The hollow forearm of a welding robot opens forward between two prongs 104 mm apart, and this part shuts that mouth against spatter and fingers while leading a hose pack through. From the arm's axis and front wall, the mouth is an ellipse 100 mm wide and 78 mm high, centred 2 mm low, with M4 threads at (±30, −70) mm. The wall is cast with 1.5° of draft, coming forward towards each prong, and meets the prongs in 6 mm roundings. Behind it two motors lie across the arm, 54 and 136 mm back, their tops about 20 and 33 mm below the axis and their plugs rising 28 mm or more off-centre. The pack slides and twists as the arm moves, and the fittings of one end, 26 mm across, are drawn through in assembly; 40 parts a year.

A closing plate alone would let the moving hose rub on the motors' plugs. So plate and tube are one piece, printed in PA12: a long tube on an odd-shaped plate would need a costly mould for only 40 a year.

The tube's bore is 30 mm, which passes the 26 mm fittings. Its wall is 2.5 mm, and its axis lies 8 mm above the arm's, so its underside is 9.5 mm below that axis and clear of the motors. It reaches 173 mm back, 37 mm past the farther motor's centre. Both mouths are rounded to 4 mm, and the rear one is flared, so that the hose meets no edge.

The plate is 6 mm thick and 102.4 mm wide, leaving 0.8 mm at each prong. Its back follows the wall's draft and roundings. A thin rim, 4 mm deep, centres it in the mouth. A chin runs down to the two screws, whose 5.5 mm holes allow for the print's tolerance. It is painted with the arm.

The part in CadQuery (millimetres):

```python
"""Hose guide. Shuts the forearm's mouth against spatter and fingers, and carries the hose pack past the wrist motors' plugs in a tube of its own.

x runs forward along the arm's axis and z up; the forearm's front wall is at x = 735."""

import math
import cadquery as cq

CLEAR = {3: 3.4, 4: 4.5, 5: 5.5, 6: 6.6, 8: 9, 10: 11, 12: 13.5, 16: 18}
DRAFT = 1.5
FORK_INNER, FORK_GAP = 52, 735

# Hose guide
BORE, WALL, FLARE, Z, REAR = 30, 2.5, 4, 8, 562
T, SPIGOT, PLAY, CHIN = 6, 4, 0.8, -80
SCREWS = [(-30, -70), (30, -70)]

# Mouth of the forearm's tube, between the prongs
MOUTH_HALF, MOUTH_HIGH, MOUTH_Z, MOUTH_WALL = 50, 39, -2, 7


def fork_gap():
    """The space between the prongs, drafted both ways from y = 0, with rounded right and left edges."""
    run = FORK_INNER * math.tan(math.radians(DRAFT))
    return (
        cq.Workplane("XY", origin=(FORK_GAP, 0, -20))
        .polyline([(0, 0), (run, -FORK_INNER), (330, -FORK_INNER), (330, FORK_INNER), (run, FORK_INNER)])
        .close()
        .extrude(210 / 2, both=True)
        .edges("|Z and (<Y or >Y)")
        .fillet(6)
    )


front = FORK_GAP + T
r, half = BORE / 2, FORK_INNER - PLAY

apron = (
    cq.Workplane("YZ", origin=(FORK_GAP, 0, (MOUTH_Z + CHIN) / 2))
    .rect(2 * half, MOUTH_Z - CHIN)
    .extrude(T)
    .edges("|X")
    .fillet(8)
)
plate = (
    cq.Workplane("YZ", origin=(FORK_GAP, 0, MOUTH_Z))
    .ellipse(MOUTH_HALF + MOUTH_WALL - 2, MOUTH_HIGH + MOUTH_WALL - 2)
    .extrude(T)
    .intersect(cq.Workplane("YZ", origin=(FORK_GAP, 0, 0)).rect(2 * half, 4 * half).extrude(T))
    .union(apron)
    .intersect(fork_gap())
)

spigot = (
    cq.Workplane("YZ", origin=(front, 0, MOUTH_Z))
    .ellipse(MOUTH_HALF - PLAY, MOUTH_HIGH - PLAY)
    .ellipse(MOUTH_HALF - PLAY - WALL, MOUTH_HIGH - PLAY - WALL)
    .extrude(-T - SPIGOT)
)

tube = (
    cq.Workplane("XY", origin=(0, 0, Z))
    .polyline([
        (REAR, 0),
        (REAR, r + FLARE + 1),
        (REAR + WALL, r + FLARE + 1),
        (REAR + 2 * FLARE, r + WALL),
        (FORK_GAP - 6, r + WALL),
        (FORK_GAP + 1, r + WALL + 4),
        (FORK_GAP + 1, 0),
    ])
    .close()
    .revolve(360, (0, 0, 0), (1, 0, 0))
)

guide = (
    plate.union(spigot)
    .union(tube)
    .copyWorkplane(cq.Workplane("YZ", origin=(front, 0, 0)))
    .pushPoints([(0, Z)])
    .hole(BORE)
)

# flared ends of the bore
guide = (
    guide.edges("%CIRCLE")
    .filter(lambda e: abs(e.radius() - r) < 1e-4)
    .fillet(FLARE)
)

guide = (
    guide.copyWorkplane(cq.Workplane("YZ", origin=(front, 0, 0)))
    .pushPoints(SCREWS)
    .hole(CLEAR[5], T)
)

result = guide
```
